A thin signal ribbon runs along the outside of a spindle's motor and needs a guard against tools, oil and hands. Stations run back from the rear face of the cover ahead, which is 18 mm wide and 35.5 mm high over the spindle's axis. Underneath lie a round case, 26 mm in radius, up to 9 mm; a flange with its flat 25.5 mm from the axis, up to 18 mm; a plate with its flat at 24 mm, up to 39 mm; then the round motor, 22 mm in radius, up to 169 mm. There a block has a pocket 18.4 mm wide and 4 mm deep, with its roof 35.7 mm from the axis; at its back it opens into the block. A post with an M3 thread stands at 24 mm, its top 34 mm from the axis. A plug, 9.5 mm wide and 4 mm high, lies on the plate, its middle 2.2 mm to one side. Nothing may stand more than 38 mm from the axis. The yearly number is 800.

A long, straight guard of constant section is a channel, so I cut it from 6063 profile and paint it black. It is 18 mm wide and 35.5 mm high over the axis, flush with the cover ahead. Walls of 1.5 mm leave 15 mm inside, enough for the 9.5 mm plug, which keeps 0.55 mm from the nearer wall.

The length is 173 mm: the rear 4 mm slip into the block's pocket, which holds that end without a screw. One M3 screw through the top into the post holds the front. The channel's inner face lies at 34 mm, so it rests on the post and the screw cannot bend it.

The legs reach down to 20.8 mm from the axis, where they just clear the round motor. Over the flange and the plate they would foul, so they are milled back to 25.7 mm and 24 mm. The outer edges have a 2 mm radius.

CAD program (CadQuery, mm):

```python
"""Wire cover. The solid's z runs back from the rear face of the cover ahead, and x is the height over the spindle's axis.
Names that end in _Z count from the spindle's front flange, 100 mm further forward."""

import cadquery as cq

CLEAR = {2: 2.2, 2.5: 2.9, 3: 3.4, 4: 4.5}
CASE_END_Z = 118
CASE_FLATS = 51
PLATE_END_Z = 139
PLATE_FLATS = 48
DUCT_Z, DUCT_END_Z, DUCT_X, DUCT_FOOT, DUCT_W, DUCT_WALL, DUCT_R = 100, 273, 35.5, 20.8, 18, 1.5, 2
DUCT_SCREW_Z = 124

DUCT_L = DUCT_END_Z - DUCT_Z
DUCT_STEPS = [(CASE_FLATS / 2 + 0.2, CASE_END_Z + 0.3 - DUCT_Z), (PLATE_FLATS / 2, PLATE_END_Z + 0.3 - DUCT_Z)]  # legs cut back to this x, as far as this z

channel = (
    cq.Workplane("XY")
    .rect(2 * (DUCT_X - DUCT_WALL), DUCT_W - 2 * DUCT_WALL)
    .extrude(DUCT_L)
    .edges("|Z")
    .fillet(DUCT_R - DUCT_WALL)
)

cover = (
    cq.Workplane("XY", origin=(DUCT_FOOT, 0, 0))
    .box(DUCT_X - DUCT_FOOT, DUCT_W, DUCT_L, centered=(False, True, False))
    .edges("|Z and >X")
    .fillet(DUCT_R)
    .cut(channel)
)
for x, z in DUCT_STEPS:
    cover = cover.cut(cq.Workplane("XY").box(x, DUCT_W, z, centered=(False, True, False)))

screw_hole = (
    cq.Workplane("YZ", origin=(DUCT_X, 0, DUCT_SCREW_Z - DUCT_Z))
    .circle(CLEAR[3] / 2)
    .extrude(-DUCT_WALL)
)

result = cover.cut(screw_hole)
```
